The rear of a flat brushless motor has to be closed by a piece that also carries the rotor's rear ball bearing, 1.5 x 4 x 1.2 mm, loaded with about 4 N at up to 42,000 rpm. Heights are from the motor's underside, which a circuit board closes. The shell's seat is 16 mm across and 0.8 mm deep. The bearing lies at 1.7 to 2.9 mm. A 6 mm sensing magnet turns below it at 0.7 to 1.2 mm, and the board's sensors must see it. The winding starts at 1.0 mm and is 9.6 mm inside. The rotor magnet's skirt, 6 mm inside, comes down to 2.1 mm. Three insulated terminals, 2 mm thick, pass through 6 mm from the axis at −35, 0 and 35 degrees. 3,000 a year.

The bearing has to run true with the shell, so rim and bearing seat are turned in one chucking from 6061-T6. The load is small, and room decides the shape.

A flat disc would put the bearing where the sensing magnet turns. The cover therefore rises in two steps: a hat 9 mm across, 0.3 mm clear inside the winding, and a hub 5.6 mm across that stands inside the rotor magnet's skirt with 0.2 mm all round. The bearing sits mostly within the rotor's length and costs little height.

Below, a room 7.8 mm wide and 1.4 mm deep is open to the board for the sensing magnet. A 0.3 mm lip between room and bearing catches only the outer ring.

The rim is 0.8 mm thick and 16.04 mm across, so it presses into the shell and needs no screws. Three 2.1 mm holes fit the terminals' sleeves closely and set the cover's angle.

The model, in build123d:

```python
"""Motor end cover."""

import math
from build123d import *

LEAD_IN = 0.2
LIGHT_PRESS = 0.006
BOARD_Z = 2
BOARD_T = 0.8
BOARD_TOP = BOARD_Z + BOARD_T
FILM_T = 0.1
MOTOR_Z = BOARD_TOP + FILM_T
TERMINAL_R = 6
TERMINAL_ANGLES = (-35, 0, 35)
TERMINAL_HOLE = 2.1
MOTOR_BEARING, BEARING_LIP_D = (1.5, 4, 1.2), 3.3
MOTOR_SEAT_D = MOTOR_BEARING[1] - LIGHT_PRESS
REAR_BEARING_Z = 4.6
COVER_D, COVER_T, COVER_PRESS, COVER_HAT_D, COVER_HAT_H, COVER_ROOM_D, COVER_ROOM_H, COVER_HUB_D = 16, 0.8, 0.04, 9, 1.9, 7.8, 1.4, 5.6
UP = (Align.CENTER, Align.CENTER, Align.MIN)


def polar(r, degrees):
    return r * math.cos(math.radians(degrees)), r * math.sin(math.radians(degrees))


def half_section(points):
    """The section of a turned piece from (diameter, z) points."""
    with BuildSketch(Plane.XZ) as section:
        with BuildLine():
            Polyline([(d / 2, z) for d, z in points], close=True)
        make_face()
    return section.sketch


def cover_sections():
    """Outside, bearing seat and magnet room of the end cover as (diameter, z), each from below."""
    rim, seat = COVER_D + COVER_PRESS, REAR_BEARING_Z - MOTOR_Z
    top = seat + MOTOR_BEARING[2]
    outside = [(rim, 0), (rim, COVER_T - 0.1), (rim - 0.2, COVER_T), (COVER_HAT_D, COVER_T), (COVER_HAT_D, COVER_HAT_H), (COVER_HUB_D, COVER_HAT_H), (COVER_HUB_D, top)]
    bearing = [(BEARING_LIP_D, seat), (MOTOR_SEAT_D, seat), (MOTOR_SEAT_D, top - LEAD_IN), (MOTOR_SEAT_D + 2 * LEAD_IN, top)]
    room = [(COVER_ROOM_D, 0), (COVER_ROOM_D, COVER_ROOM_H), (BEARING_LIP_D, COVER_ROOM_H)]
    return outside, bearing, room


TERMINALS = [polar(TERMINAL_R, angle) for angle in TERMINAL_ANGLES]

outside, bearing, room = cover_sections()
with BuildPart() as part:
    revolve(half_section(outside + (room + bearing)[::-1]), Axis.Z)
    with Locations(TERMINALS):
        Cylinder(TERMINAL_HOLE / 2, COVER_T, align=UP, mode=Mode.SUBTRACT)

result = part.part
```
